The top cover of an outdoor quadcopter keeps rain off its electronics; 4,000 a year. From the centre of the seam (x to the tail, z up), the lower body's rim measures 115 × 86 mm with 30 mm corners, and a lip 1.4 mm high stands 1 mm inside it. The lip breaks off 18 mm each side of the tubes named below, and over the battery door in the nose, which is 37.2 mm wide and ends 0.8 mm below the seam. Four 12 mm tubes leave at 45° in the seam's plane; round each, the cover completes a 15.6 mm spigot, 67.3 to 70.6 mm out, which a ring clamps. Screws of 2.2 mm enter the body at y = ±46. The top circuit board spans x = −31 to 35 at z = 20.6 to 21.6, with screw heads up to 23.3. On top go a satellite antenna, 33 mm across, on a 6.35 mm threaded socket, and an 8 mm stop button that reaches 13.5 mm down and must be easy to press.

Everything hangs on the crown's height and on where the button goes. The crown is 32.5 mm above the seam, which clears the boards and leaves room for leads. There the button's tabs hang down to z = 19, lower than the top board, so I put it at x = 40.5, where its body passes the board's end by 1.5 mm. The antenna sits at x = −21.5, on a pad that flares up 5 mm above the crown, and leaves 40 mm beside the button for a finger.

PC-ABS, injection moulded with walls of 1.3 mm, up to 1.8 mm on the slopes, lets radio through, and the hump narrows upward, so it leaves the mould freely.

At the rim a step 1.5 mm high leaves a 0.9 mm edge that goes over the body's lip and keeps rain out of the seam where that lip stands. Elsewhere it doesn't: at the shoulders the edges only butt, so they need a 1 mm bead of neutral-cure silicone before the cover is screwed down, and over the battery door a 0.8 mm slit stays open, where driven rain can get in below the boards. The door needs that play, so before a flight in rain 50 mm of waterproof tape, 15 mm wide, must go across the slit once the battery is in. Four shoulders, blended in with 8 mm radii, end in the half spigots. Two ears, 11 mm wide, take the screws.

The part in CadQuery (millimetres):

```python
"""Shell."""

import cadquery as cq

ARM_ANGLES = (-45, 45, 135, 225)
SEAM = 94  # height of the arms' axes and of the seam between lower body and shell
WALL = 1.3
DRAFT = 1
CLEAR_22 = 2.5
BODY_L, BODY_W, BODY_R = 115, 86, 30  # width and corners
SOCKET = [(40, 16.5), (56, 13.5), (67.3, 11.5)]  # along the arm, radius
SHOULDER_BLEND = 8
SPIGOT_D, SPIGOT_END = 15.6, 70.6
EAR_Y = 46
EAR_D = 11
EAR_T = 1.6
LIP_IN = 1
LIP_H = 1.4
HUMP = [(SEAM, -BODY_L / 2, BODY_L / 2, BODY_W / 2, BODY_R), (100, -56.5, 57.2, 42.2, 29.5), (106, -54, 56.8, 40.2, 28), (114, -47.5, 56, 35, 24.5),
        (121, -38.5, 54.5, 26.5, 18.5), (125, -30, 52, 17.5, 12), (126.5, -22, 48, 9.5, 6.5)]
CROWN = HUMP[-1][0]
GNSS_X = -21.5
GNSS_D = 33
GNSS_Z = 131.5
FLARE = [(116.5, 4, 48), (119.5, 4, 45.5), (122.5, 3.5, 42.5), (125.5, 2.3, 39), (128.5, 0.8, 35.4), (GNSS_Z, 0, GNSS_D)]  # the antenna's pad: height, shift toward the tail, diameter
SMA_HOLE = 6.5
BUTTON_X = 40.5
BUTTON_D = 8
TUBE_D = 12
TUBE_FROM = 45


def on_arms(part):
    """Copies of a part made along +x, one turned to each arm."""
    return [part.rotate((0, 0, 0), (0, 0, 1), angle) for angle in ARM_ANGLES]


def rounded_rectangle(length, width, radius):
    return cq.Sketch().rect(length, width).vertices().fillet(radius).reset()


def loft(sections):
    """A smooth solid through the outlines of the sketches, spaced by chord length."""
    wires = [wire for section in sections for face in section for wire in face.Wires()]
    return cq.Workplane(obj=cq.Solid.makeLoft(wires))


def arm_sockets(inset):
    """The upper halves of the four shoulders from which the arms come out, each with a spigot for its collar; with an inset, the room inside them."""
    (root, wide), middle, (end, narrow) = SOCKET
    if inset:
        spigot = [(end - inset + 0.2, TUBE_D / 2 - 1), (end - inset + 0.2, 0)]
    else:
        spigot = [(end, SPIGOT_D / 2), (SPIGOT_END, SPIGOT_D / 2), (SPIGOT_END, 0)]
    socket = (
        cq.Workplane("XY", origin=(0, 0, SEAM))
        .moveTo(root, wide - inset)
        .threePointArc((middle[0], middle[1] - inset), (end - 0.5 - inset, narrow - inset))
        .polyline([*spigot, (root - 6, 0)], includeCurrent=True)
        .close()
        .revolve(180, (0, 0), (1, 0))
    )
    return on_arms(socket)


def shouldered(body, inset):
    """The body with the upper halves of the four shoulders blended into it."""
    for socket in arm_sockets(inset):
        body = body.union(socket)
    # the creases rise from the seam but stay well below the crown
    return (
        body.edges()
        .filter(lambda e: e.geomType() != "CIRCLE" and e.Center().z > SEAM + 0.01 and e.BoundingBox().zmax < CROWN - 10)
        .fillet(SHOULDER_BLEND + inset)
    )


def seam_outline(inset):
    return rounded_rectangle(BODY_L - 2 * inset, BODY_W - 2 * inset, BODY_R - inset)


def arm_bores():
    bore = (
        cq.Workplane("YZ", origin=(TUBE_FROM - 0.2, 0, SEAM))
        .circle((TUBE_D + 0.05) / 2)
        .extrude(SPIGOT_END + 1 - (TUBE_FROM - 0.2))
    )
    return on_arms(bore)


def hump(inset):
    """The shell's skin; with an inset, the room inside it."""
    return loft([
        rounded_rectangle(tail - nose - 2 * inset, 2 * (half - inset), corner - inset).moved(
            cq.Location(cq.Vector((nose + tail) / 2, 0, z - inset * (z - SEAM) / (CROWN - SEAM)))
        )
        for z, nose, tail, half, corner in HUMP
    ])


def antenna_pad(inset):
    return loft([
        cq.Sketch().circle(d / 2 - inset).moved(cq.Location(cq.Vector(GNSS_X + shift, 0, z - inset)))
        for z, shift, d in FLARE
    ])


def upper_skin():
    ears = (
        cq.Workplane("XY", origin=(0, 0, SEAM))
        .slot2D(2 * EAR_Y + EAR_D, EAR_D, 90)
        .extrude(EAR_T)
        .faces(">Z")
        .edges()
        .fillet(EAR_T / 2)
    )
    return shouldered(hump(0), 0).union(antenna_pad(0)).union(ears)


def upper_room():
    return shouldered(hump(WALL), WALL).union(antenna_pad(WALL))


def lip_rebate():
    """The step in the shell's rim that goes over the lower body's lip."""
    return (
        cq.Workplane("XY", origin=(0, 0, SEAM))
        .placeSketch(seam_outline(LIP_IN - 0.1))
        .extrude(LIP_H + 0.1, taper=DRAFT)
    )


def make_shell():
    shell = upper_skin().cut(upper_room()).cut(lip_rebate())
    for bore in arm_bores():
        shell = shell.cut(bore)
    return (
        shell
        .cut(cq.Workplane("XY", origin=(GNSS_X, 0, GNSS_Z)).cylinder(8, SMA_HOLE / 2))
        .cut(cq.Workplane("XY", origin=(BUTTON_X, 0, CROWN)).cylinder(8, BUTTON_D / 2 + 0.1))
        .cut(cq.Workplane("XY", origin=(0, -EAR_Y, SEAM)).cylinder(8, CLEAR_22 / 2))
        .cut(cq.Workplane("XY", origin=(0, EAR_Y, SEAM)).cylinder(8, CLEAR_22 / 2))
    )


result = make_shell()
```
